Rain, dust and wash water must stay out of a control box on an orchard tractor, and this part seals its lid. Measured from the middle of the box, the walls' outer faces lie 150 mm to each side and 270 mm to each end, and a flat lip 24 mm wide runs outward all round. The lid is flat and covers the lip. Its M5 screws stand 13 mm outside the walls: five on each long side at 120 mm spacing, and two on each end, 70 mm either side of the middle. Round each screw sits a steel ring, 10 mm across and 2 mm high, on which the lid comes to rest. The lid is opened for repairs and must seal again. Quantity: 20 a year.

The steel rings set the closed gap at 2 mm, so the seal's free thickness decides its squeeze. Closed-cell foam of 3 mm is pressed by a third. It then fills the unevenness of a welded lip, and the screws cannot crush it.

It is a single frame, so there are no joints at the corners to leak. Outside it matches the lip at 348 × 588 mm. The window is 304 × 544 mm, 2 mm outside the walls all round, so that no foam hangs into the box.

Fourteen holes of 10.2 mm fit round the rings. They lie in the middle of the 22 mm band and leave 5.9 mm of foam on either side, so the seal passes inside every screw as well as outside.

A laser cuts it straight from a drawing. At 20 a year a cutting die would not pay.

CAD program (build123d, mm):

```python
"""Lid gasket."""

from functools import cache
from build123d import *

SIDES = (-1, 1)
CLEAR = {3: 3.4, 4: 4.5, 5: 5.5, 6: 6.6, 8: 9, 10: 11, 12: 13.5, 14: 15.5, 16: 17.5, 24: 26}
BOX_LENGTH = 540
BOX_WIDTH = 300
BOX_LIP = 24
GASKET = 3
LIP_SCREW, END_SCREWS = 13, (-70, 70)
SIDE_SCREWS = [(x * (BOX_WIDTH / 2 + LIP_SCREW), 120 * k) for x in SIDES for k in range(-2, 3)]
LID_SCREWS = SIDE_SCREWS + [(x, way * (BOX_LENGTH / 2 + LIP_SCREW)) for way in SIDES for x in END_SCREWS]


def holes(diameter, *places):
    """Round holes in the sketch that is being drawn."""
    with Locations(*places):
        Circle(diameter / 2, mode=Mode.SUBTRACT)


def window(centre, size, radius):
    """An opening with round corners in the sketch that is being drawn."""
    with Locations(centre):
        RectangleRounded(*size, radius, mode=Mode.SUBTRACT)


def lid_plate(thickness, opening):
    with BuildPart() as part:
        with BuildSketch():
            RectangleRounded(BOX_WIDTH + 2 * BOX_LIP, BOX_LENGTH + 2 * BOX_LIP, 5)
            holes(10.2 if opening else CLEAR[5], *LID_SCREWS)
            if opening:
                window((0, 0), (BOX_WIDTH + 4, BOX_LENGTH + 4), 5)
        extrude(amount=thickness / 2, both=True)
    return part.part


@cache
def make_lid_gasket():
    """Closed-cell foam, drawn free; the lid squeezes it by a third, down to the spacers in its holes."""
    return lid_plate(GASKET, opening=True)


result = make_lid_gasket()
```
